- Yearly need: 400. Room air is 0 to 40 °C.
- The part turns the air leaving a fan-cooled heat sink sideways onto a transformer, inside a pump controller. It also carries a fuse holder and two cable tie mounts.
- Datum (mm): the sink's top outlet corner; x towards the transformer, y downstream, z up.
- The sink's top spans x 0 to 44, with M3 threads at x 16 and 37, y -27.
- Transformer: core side at x 120; foot screws at x 111, heads 9.5 wide, reached from above.
- Fuse holder, 44 x 12: M3 at x 28 and 48, y 4.5. Changing the fuse pulls it with 20 N.
- Tie mounts, 19 long: M3 at x 51, y -14 and at x 90, y -17, the second reaching y -31.
- Limits: choke at y 17.5, perforated lid at z 25.5, deck at z -90 with a cable up to 18 above it.

A roof and one flap are enough to turn the air, so this is a single 2 mm sheet of 5052-H32, laser cut and folded once. It is then tumbled, which takes the burrs off edges near the cables, and passivated.

- **Flap:** it stands 13 mm behind the fins and 2.5 mm short of the choke. It ends 20 mm above the deck, so the cable passes under it.
- **Roof:** 100 mm wide, it stops air rising straight to the lid until 20 mm from the transformer core. The foot screws' heads stay 6 mm clear of its edge.
- **Overhang:** the fuse holder's screws come out past the sink's end, where there is room for nuts. The 2 mm inner bend radius leaves the holder a flat seat.
- **Strength:** if only the 44 mm over the sink carries the fuse pull, less two 3.4 mm holes, the stress is 20 x 31.5/(37.2 x 2²/6) = 25 MPa, which is low for this alloy.

Some air escapes under the flap and at its open end away from the transformer. How much reaches the transformer is to be tested.

The model, in FreeCAD:

```python
"""Air guide. A hood on the far end of the heat sink, which turns the fan's air onto the transformer.

The origin is the brief's datum, but x runs away from the transformer: the brief's x 16 is -16 here.
"""

import math
import FreeCAD as App
import Part
from FreeCAD import Vector

HOOD_W, HOOD_LAP, HOOD_PAST, HOOD_H, HOOD_T, HOOD_SCREWS = 100, 34, 15, 72, 2, [(-16, -27), (-37, -27)]
HOOD_TIES = [(-60, -14, 0), (-90, -26, 90)]
HOLDER_AT = (-38, 4.5)
HOLDER_PITCH = 20
MOUNT_SCREW = 9
CLEAR = {2.5: 2.9, 3: 3.4, 4: 4.5, 5: 5.5, 6: 6.6}


def shifted(origin, points):
    return [(origin[0] + x, origin[1] + y) for x, y in points]


def tie_screws(ties):
    return [(x + MOUNT_SCREW * math.cos(math.radians(a)), y + MOUNT_SCREW * math.sin(math.radians(a)))
            for x, y, a in ties]


HOOD_BOLTS = tie_screws(HOOD_TIES) + shifted(HOLDER_AT, [(s * HOLDER_PITCH / 2, 0) for s in (-1, 1)])


def folded(thickness, lap, past, height):
    """The section of a sheet, bent at an inner radius of one thickness."""
    y, z = past - 2 * thickness, -thickness  # centre of the bend
    bottom = thickness - height

    def on_bend(radius):
        return Vector(0, y + radius * math.sqrt(0.5), z + radius * math.sqrt(0.5))

    a = Vector(0, -lap, 0)
    b = Vector(0, y, 0)
    c = Vector(0, past - thickness, z)
    d = Vector(0, past - thickness, bottom)
    e = Vector(0, past, bottom)
    f = Vector(0, past, z)
    g = Vector(0, y, thickness)
    h = Vector(0, -lap, thickness)
    return Part.Face(Part.Wire([
        Part.makeLine(a, b),
        Part.Arc(b, on_bend(thickness), c).toShape(),
        Part.makeLine(c, d),
        Part.makeLine(d, e),
        Part.makeLine(e, f),
        Part.Arc(f, on_bend(2 * thickness), g).toShape(),
        Part.makeLine(g, h),
        Part.makeLine(h, a),
    ]))


hood = folded(HOOD_T, HOOD_LAP, HOOD_PAST, HOOD_H).extrude(Vector(-HOOD_W, 0, 0))
holes = [Part.makeCylinder(CLEAR[3] / 2, HOOD_T + 2, Vector(x, y, -1)) for x, y in HOOD_SCREWS + HOOD_BOLTS]

result = hood.cut(holes)
Part.show(result)
```
